Twenty leads of 2 to 4.5 mm rise into a robot's electronics box through an opening in its floor, 25 mm wide and 25.5 long, and pass a slit rubber sheet 3 mm thick that lies over it. This part presses the sheet down to 2.4 mm all round, so that it grips the leads and keeps damp out, and it must come off again without unplugging them from below. Measured from the opening's middle, the recess that it lies in has side walls at 23 mm and a front wall at 17.2, and is open to the rear; 100 a year.

What matters is even pressure from a thin frame, so I choose stainless 304 sheet, 2 mm thick. In front only 4.2 mm of width fits between the opening and the recess's wall, and aluminium of the same size would bow almost three times as much there.

The outline is 45 by 34.7 mm, with corners rounded by 5.5 mm to suit the recess. The window has the opening's size, 25 by 25.5 mm, so the frame covers no lead and presses the rubber right up to the edge.

Four M3 screws go through holes of 3.4 mm, 35 mm apart across and 23 along, in the wide side bars. The frame is flat with no threads, so one laser cut makes it, and tumbling takes the burr off the edges that the leads could touch.

The part in FreeCAD (millimetres):

```python
"""Seal frame. y runs to the rear, and the opening's middle lies at x = 0, y = 39.25; the side on the rubber is at z = 0."""

import FreeCAD as App
import Part
from FreeCAD import Vector

CLEAR = {2: 2.4, 2.5: 2.9, 3: 3.4, 4: 4.5, 5: 5.5, 6: 6.6, 8: 8.4}  # ISO 273
WELL_HALF = 23
WELL_YS = (22, 121.5)
INLET_HALF = 12.5
INLET_YS = (26.5, 52)
SEAL_END = 57
FRAME_T = 2
FRAME_SCREWS = [(x, y) for x in (-17.5, 17.5) for y in (28, 51)]


def rounded_plate(half, y0, y1, radius, thickness):
    """A plate from z = 0 up, symmetric about x = 0, with its upright edges rounded."""
    plate = Part.makeBox(2 * half, y1 - y0, thickness, Vector(-half, y0, 0))
    upright = [e for e in plate.Edges if e.BoundBox.ZLength > thickness / 2]
    return plate.makeFillet(radius, upright)


def seal_plan(thickness):
    """The outline of the cable seal and its frame, as a plate with its screw holes."""
    plate = rounded_plate(WELL_HALF - 0.5, WELL_YS[0] + 0.3, SEAL_END, 5.5, thickness)
    holes = [Part.makeCylinder(CLEAR[3] / 2, thickness + 2, Vector(x, y, -1)) for x, y in FRAME_SCREWS]
    return plate.cut(holes)


inlet = rounded_plate(INLET_HALF, INLET_YS[0], INLET_YS[1], 3, FRAME_T + 2)
inlet.translate(Vector(0, 0, -1))
frame = seal_plan(FRAME_T).cut(inlet)

result = frame
Part.show(result)
```
